This part joins a bought rod end to a steel tube of 25 outside and 21 bore, at the right-hand end of a levelling rod. Two go into each robot, so 300 a year.

Zero is the centre of the rod end's eye. Its stud is M16, right-hand, and ends at 66. A jam nut, 24 across flats, sits on the stud with its face at 42 and must bear on your part. The tube is cut to whatever length your part leaves and is welded to it all round.

The rod carries 4.5 kN, in pull and in push. Its length is set by turning the tube, so the stud must be able to go deeper than 66. The rod is painted.

I turn it from S355 bar, which welds readily to the tube. The body is 25 across, the same as the tube, and gives the jam nut a flat face.

The stud reaches 24 mm into the part. The body is 26 long, so the engaged thread ends before the weld. Behind it a spigot of 20.8, 12 long, centres the part in the 21 bore while it is welded.

The M16 thread runs right through all 38 mm. That lets the stud go in deeper, and it is tapped in one pass. The body's ring has 290 mm², so 4.5 kN gives 16 MPa. The edges are broken by 0.5.

The model, in build123d:

```python
"""Link insert. z = 0 is the face that the jam nut bears on, 42 from the centre of the rod end's eye, and z runs toward the tube."""

from build123d import *

LEAD_IN = 0.8
WELD_GAP = 0.2
LINK_D = 25
LINK_WALL = 2
LINK_COLLAR = 26
SPIGOT_L = 12
LINK_INSERT_OUT = [(LINK_D, 0, LINK_COLLAR), (LINK_D - 2 * LINK_WALL - WELD_GAP, LINK_COLLAR, LINK_COLLAR + SPIGOT_L)]
LINK_INSERT_IN = [(16, 0, LINK_COLLAR + SPIGOT_L)]


def contour(steps, side, edge):
    """Radius and z along steps of (diameter, from, to), with each outside corner broken and a ramp up to each slight step. side is 1 outside and -1 in a bore."""
    points = []
    for k, (d, z0, z1) in enumerate(steps):
        for z, way, other in ((z0, 1, k - 1), (z1, -1, k + 1)):
            rise = side * (d - steps[other][0]) / 2 if 0 <= other < len(steps) else 2 * edge
            c = min(edge, 0.6 * rise, (z1 - z0) / 3) if d and rise > 0 else 0
            ramp = c and 0 <= other < len(steps) and rise < 0.6
            points += [(d / 2, z + way * min(2, (z1 - z0) / 3))] if ramp else [(d / 2 - side * c, z), (d / 2, z + way * c)][::way] if c else [(d / 2, z)]
    return points


def half_section(outer, inner=None, edge=LEAD_IN):
    bore = contour(inner or [(0, outer[0][1], outer[-1][2])], -1, edge)
    with BuildSketch(Plane.XZ) as section:
        Polygon(*contour(outer, 1, edge), *bore[::-1], align=None)
    return section.sketch


outer = LINK_INSERT_OUT
inner = LINK_INSERT_IN
edge = 0.5

with BuildPart() as piece:
    revolve(half_section(outer, inner, edge), Axis.Z)

result = piece.part
```
